One thyristor in a power module gets its supply through this conductor, from a screw terminal down to the chip's underside. Datum: sink face below the chip's axis, mm.

- Contact: clamped with 2.7 kN between two flat 20 diameter faces, underside at z = 6.83. Heat of up to 256 W passes down through it.
- Terminal: M6 screw at (8.5, 0), pad underside at z = 29 on a loose nut; the neighbouring pad's edge is at x = -7.
- For assembly the upper end stands upright and passes a cover slot 15.4 wide, from y = -12.6 to -15.0. It is then folded over a radius of 2, with 0.5 of scatter.
- Housing guides at the riser are 13.3 apart.
- Plastic posts, 5.4 diameter, stand at (11, 11) and (-11, -11).
- Current 251 A rms (160 A mean, in half sine waves).
- Yearly need: 20,000.

Heat and current both cross the foot, so it is a full 20 mm disc of copper, 2 mm thick and nickel plated. A tongue leaves it clear of both posts. One edge of the tongue runs tangent to the disc, which keeps the section at least as wide as the 13 mm riser. There, 251 A over 26 mm² is 9.7 A/mm².

Blanking and the first bend are done in a progressive die. The second bend waits until the cover is on. Both have an inside radius of 2 mm, one thickness.

The pad is 15 mm wide, which passes the slot with 0.2 mm a side and leaves 8 mm of air to its neighbour. Its hole measures 6.6 x 7.2 mm, long in the direction in which the fold scatters.

The part in OpenSCAD (millimetres):

```openscad
// Anode strap: lies under the chip.
// Origin on the chip's axis at the foot's underside, 6.83 above the sink face.
// Drawn half a turn about z from the brief: the riser is at +y here, the screw at (-8.5, 0).

$fn = 96;
eps = 0.01;

CORNER_R = 0.6;
DECK_Z = 29;
BASE_T = 5;
PITCH = 23;
TERMINAL_W = 15;
TERMINAL_END = 11.5;
TERMINAL_R = 1.2;
STRAP_T = 2;
RISER_W = 13;
RISER_Y = 12.7;
BEND_R = 2;
NECK_L = 0.5;
TERMINAL_HOLE = 6.6;
TERMINAL_SLOT = 7.2;
STACK_X = 14.5;
INSULATOR_T = 0.63;
BLOCK_D = 20;
BLOCK_T = 1.2;
TONGUE_ANGLE = 30;
FOLD_Y = RISER_Y - BEND_R;
BLOCK_Z = BASE_T + INSULATOR_T;
LOWER_Z = BLOCK_Z + BLOCK_T;

// Lies under a chip, with a tongue out to the riser at +y.
module lower_foot() {
    near = STACK_X - PITCH + RISER_W / 2;
    far = STACK_X - PITCH - RISER_W / 2;
    r = BLOCK_D / 2;
    across = cos(TONGUE_ANGLE);
    along = sin(TONGUE_ANGLE);
    knee_y = (-far * across - r) / along;
    knee_r = 2 * STRAP_T;

    circle(r);
    // tongue, rounded at the knee
    hull() {
        polygon([[-r * across, -r * along], [near, 0], [near, FOLD_Y], [far, FOLD_Y]]);
        translate([far + knee_r, knee_y + knee_r * tan(TONGUE_ANGLE / 2)])
            circle(knee_r);
    }
    // root of the tongue, with its inner fillet
    translate([near - eps, 0])
        square([eps - near, r]);
    translate([near, r])
        difference() {
            translate([-eps, -eps])
                square(CORNER_R + eps);
            translate([CORNER_R, CORNER_R])
                circle(CORNER_R);
        }
}

// A strap's end about its screw, with a neck toward the fold at +y.
// Its oblong hole takes up the scatter of the fold.
module terminal_pad() {
    difference() {
        union() {
            hull() {
                for (side = [-1, 1])
                    translate([side * (TERMINAL_W / 2 - TERMINAL_R), TERMINAL_R - TERMINAL_END])
                        circle(TERMINAL_R);
                translate([-TERMINAL_W / 2, 0])
                    square([TERMINAL_W, FOLD_Y - NECK_L]);
            }
            translate([-RISER_W / 2, 0])
                square([RISER_W, FOLD_Y]);
        }
        hull()
            for (side = [-1, 1])
                translate([0, side * (TERMINAL_SLOT - TERMINAL_HOLE) / 2])
                    circle(d = TERMINAL_HOLE);
    }
}

// The upright and its two bends, seen from the side: y across, z up.
module riser_profile(foot_z) {
    high = DECK_Z - foot_z - STRAP_T - 2 * BEND_R;

    module core() {
        translate([0, STRAP_T + BEND_R])
            square([FOLD_Y, high]);
    }

    intersection() {
        difference() {
            offset(r = BEND_R + STRAP_T) core();
            offset(r = BEND_R) core();
        }
        translate([FOLD_Y - NECK_L, -1])
            square([NECK_L + BEND_R + STRAP_T + 1, DECK_Z - foot_z + STRAP_T + 2]);
    }
}

// Bend, upright and terminal of a strap, at +y.
// It is stamped straight, and folded over the cover after fitting.
module riser(foot_z) {
    rotate([90, 0, 90])
        linear_extrude(RISER_W, center = true)
            riser_profile(foot_z);
    translate([0, 0, DECK_Z - foot_z])
        linear_extrude(STRAP_T)
            terminal_pad();
}

union() {
    linear_extrude(STRAP_T)
        lower_foot();
    translate([STACK_X - PITCH, 0, 0])
        riser(LOWER_Z);
}
```
